Closes the rear of a wrist watch and lies on the skin. A repairer takes it off to change the cells.

1. Seat: the case's flat rear face, open inside radius 19. The flat ends at radius 21.7, except at the lugs, where it runs on past the screws.
2. Seal: an O-ring 40 × 1 in a groove of the case 0.75 mm deep. The part presses it flat.
3. Screws: four countersunk M1.6, heads 3 mm across, at (±11, ±19.9) from the centre. Heads must not touch the skin.
4. A foam pad is stuck to the inside and pushes lightly.
5. Outside water pressure of 3 bar must not bow it by more than 0.1 mm.
6. Thickness: 2 mm at most.
7. Sweat, daily wear, 20,000 a year.

A flat plate with four holes is a blanking job, and stainless 304 stands sweat. After blanking it is drilled, countersunk, rounded along its outer rim and polished.

Thickness follows from the water and the screws. As a plate supported at radius 19, 1.5 mm sees about 60 MPa at 3 bar and bows 0.04 mm. At 1 mm the bow would be 3.4 times as large, about 0.14, which is too much.

The countersinks are 3.6 mm wide and 0.9 deep, so 0.6 mm of straight hole remains and the 3 mm heads sit about 0.3 mm below the surface.

The outline is a circle of radius 21.7, which covers the O-ring's groove. A rounded rectangle joined to it reaches out to the lugs. Its corners, of 2.4 mm radius, run round the screws, and 2 mm fillets lead into the circle. The screws thus stand outside the seal, and their holes need no sealing. The inner face stays plain, since the groove is in the case.

A square edge at the rim of the outer face would chafe or scratch the wrist, so that edge has a 0.3 mm round. The countersinks come within 0.6 mm of the rim, so 0.3 mm of flat remains beside them.

CAD program (CadQuery, mm):

```python
"""Back. Its outer face lies at z = 0."""

from math import hypot
import cadquery as cq

BACK_R, BACK_T, EAR_R = 21.7, 1.5, 2.4
BACK_SCREWS = [(x, y) for x in (-11, 11) for y in (-19.9, 19.9)]
BACK_HOLE = 1.8
BACK_SINK_D = 3.6
EDGE_R = 0.3  # round on the outer face's rim, which lies on the skin


def back_plate():
    x, y = BACK_SCREWS[-1]
    ears = (
        cq.Workplane("XY")
        .rect(2 * (x + EAR_R), 2 * (y + EAR_R))
        .extrude(BACK_T)
        .edges("|Z")
        .fillet(EAR_R)
    )
    return (
        cq.Workplane("XY")
        .circle(BACK_R)
        .extrude(BACK_T)
        .union(ears)
        .edges("|Z")
        .filter(lambda e: abs(hypot(e.Center().x, e.Center().y) - BACK_R) < 0.01 and abs(e.Center().y) > 1)
        .fillet(2)
    )


back = (
    back_plate()
    .faces("<Z")
    .edges()
    .fillet(EDGE_R)
    .faces("<Z")
    .workplane(origin=(0, 0, 0))
    .pushPoints(BACK_SCREWS)
    .cskHole(BACK_HOLE, BACK_SINK_D, 90)
)

result = back
```
